A leg support is worn over the wearer's own shoe. This part ties a padded band across the instep to the metal block beside the right heel, and sets how far the band reaches over the foot.

- Block end: one M4 button-head screw, 7.6 mm head. The part must be able to swing on it.
- Band end: an M4 screw with a hand knob, through a band 40 mm wide and 2 mm thick. The part lies on the band's outer face, and its free end points along the band. A ratchet buckle stands on the same face, from 82 mm beyond the screw.
- The distance between the two screws is set by the wearer, from 55 to 105 mm at least, in steps of 15 mm or less.
- It bends over shoes of any shape, to a radius of 28 mm, and springs back. When open it hangs from the block in a curve.
- Pull: 50 N, from lifting the leg support at each step.
- Sweat, wiping, no sharp ends. 300 a year.

The strap has to flex daily yet not stretch, which suits acetal sheet. At 1.5 mm thick, bending to 28 mm radius strains its surface by 0.75 / 28 = 2.7 %, which acetal recovers from.

It is 24 mm wide and 135 mm long, cut flat in one pass with all its holes, so it needs no mould. It stays a flat piece, and is only drawn bent. Open, it hangs much straighter than drawn: bending it to 28 mm takes about 0.7 N m, and the band and buckle that hang on it give under 0.1 N m.

One 4.5 mm hole, 12 mm from the end, takes the block's screw. Six more follow at 12 mm spacing and put the knob 51 to 111 mm from that screw. Across a hole 19.5 x 1.5 mm is left, so 50 N gives under 2 MPa. The screw bears on the hole's edge at about 8 MPa.

Beyond the last hole only 12 mm runs on, and both ends are rounded 11 mm, so no corner digs into the foot.

That free end is short because of the band's ratchet buckle, which begins 82 mm past the knob. With the knob in the first of its six holes the end reaches 72 mm past it, and clears the buckle by about 10 mm. With 44 mm beyond the last hole it would reach 104 mm from the first hole and 92 mm from the second, and run 22 or 10 mm into the buckle.

CAD program (build123d, mm):

```python
"""Right instep strap."""

import bisect
import math
from build123d import *

CLEAR = {3: 3.4, 4: 4.5, 8: 9}
STRAP_T, STRAP_W, STRAP_HOLES, STRAP_PITCH = 1.5, 24, 6, 12
STRAP = {"left": [24, (24, 66), 83.35], "right": [24, (28, 56), 83.63]}  # 135 long: the end, 12 beyond the last hole, stays clear of the ratchet buckle
KNOB_AT = 87


def outline(corners):
    """A flat face through corners (u, v, radius)."""
    points, runs = [Vector(c[0], c[1]) for c in corners], []
    for k, (point, corner) in enumerate(zip(points, corners)):
        back, on = (points[k - 1] - point).normalized(), (points[(k + 1) % len(points)] - point).normalized()
        if corner[2]:
            half = math.acos(back.dot(on)) / 2
            reach = corner[2] / math.tan(half)
            runs.append([point + back * reach, point + (back + on).normalized() * corner[2] * (1 / math.sin(half) - 1), point + on * reach])
        else:
            runs.append([point])
    edges = []
    for run, following in zip(runs, runs[1:] + runs[:1]):
        if len(run) == 3:
            edges.append(Edge.make_three_point_arc(*run))
        if (following[0] - run[-1]).length > 1e-6:
            edges.append(Edge.make_line(run[-1], following[0]))
    return face_up(edges)


def face_up(edges):
    face = Face(Wire(edges))
    return face if face.normal_at().Z > 0 else -face


def span(u0, u1, v0, v1, radius=0):
    return outline([(u0, v0, radius), (u1, v0, radius), (u1, v1, radius), (u0, v1, radius)])


def turned(u, v, angle):
    c, s = math.cos(math.radians(angle)), math.sin(math.radians(angle))
    return (u * c - v * s, u * s + v * c)


def run_of(course):
    return sum(step[0] * math.radians(abs(step[1])) if isinstance(step, tuple) else step for step in course)


def station(course, run, left=0, start=(0, 0, 0)):
    """The point and heading so far along a course and so far to its left."""
    u, v, heading = start
    for k, step in enumerate(course):
        part = run if k == len(course) - 1 else min(run, run_of([step]))
        if isinstance(step, tuple):
            radius = math.copysign(step[0], step[1])
            du, dv = turned(radius * math.sin(part / radius), radius * (1 - math.cos(part / radius)), heading)
            heading += math.degrees(part / radius)
        else:
            du, dv = turned(part, 0, heading)
        u, v, run = u + du, v + dv, run - part
    du, dv = turned(0, left, heading)
    return u + du, v + dv, heading


def parallel(course, left, start, marks=()):
    """The edges that run beside a course, left(run) to its left. marks: runs at which that distance has a kink."""
    ends = [run_of(course[:k]) for k in range(len(course) + 1)]
    runs, edges = sorted({*ends, *marks}), []
    for a, b in zip(runs, runs[1:]):
        first, middle, last = (station(course, run, left(run), start)[:2] for run in (a, (a + b) / 2, b))
        curved = isinstance(course[bisect.bisect(ends, (a + b) / 2) - 1], tuple)
        edges.append(Edge.make_three_point_arc(first, middle, last) if curved else Edge.make_line(first, last))
    return edges


def between(one, other):
    return face_up([*one, *other, Edge.make_line(one[0] @ 0, other[0] @ 0), Edge.make_line(one[-1] @ 1, other[-1] @ 1)])


def ribbon(course, right, left, start=(0, 0, 0)):
    """The face between two parallels of a course."""
    return between(parallel(course, lambda run: right, start), parallel(course, lambda run: left, start))


def on_strip(course, run, height=0):
    """A place on a bent strip: x along it, z through it."""
    x, z, heading = station(course, run, height)
    return Pos(x, 0, z) * Rot(0, -heading, 0)


def strip(course, width, thickness, corners=(0, 0), holes=(), rise=0):
    """A strip along x, bent toward z, with the corner radii of its two ends and holes (run, across, diameter)."""
    with BuildPart() as bent:
        with BuildSketch(Plane.XZ):
            add(ribbon(course, rise, rise + thickness))
        extrude(amount=width / 2, both=True)
        for run, radius, way in zip((0, run_of(course)), corners, (1, -1)):
            if radius:
                with BuildSketch(Plane(on_strip(course, run, rise))):
                    add(span(-way, way * radius, -width, width))
                    add(span(0, way * 3 * radius, -width / 2, width / 2, radius), mode=Mode.SUBTRACT)
                extrude(amount=thickness, mode=Mode.SUBTRACT)
        for run, across, diameter in holes:
            with Locations(on_strip(course, run, rise) * Pos(0, across)):
                Hole(diameter / 2, thickness)
    return bent.part


def instep_strap(hand):
    holes = [(STRAP_W / 2, 0, CLEAR[4])] + [(KNOB_AT + (k - 2) * STRAP_PITCH, 0, CLEAR[4]) for k in range(STRAP_HOLES)]
    return dict(course=STRAP[hand], width=STRAP_W, thickness=STRAP_T, corners=(STRAP_W / 2 - 1, STRAP_W / 2 - 1), holes=holes)


result = strip(**instep_strap('right'))
```
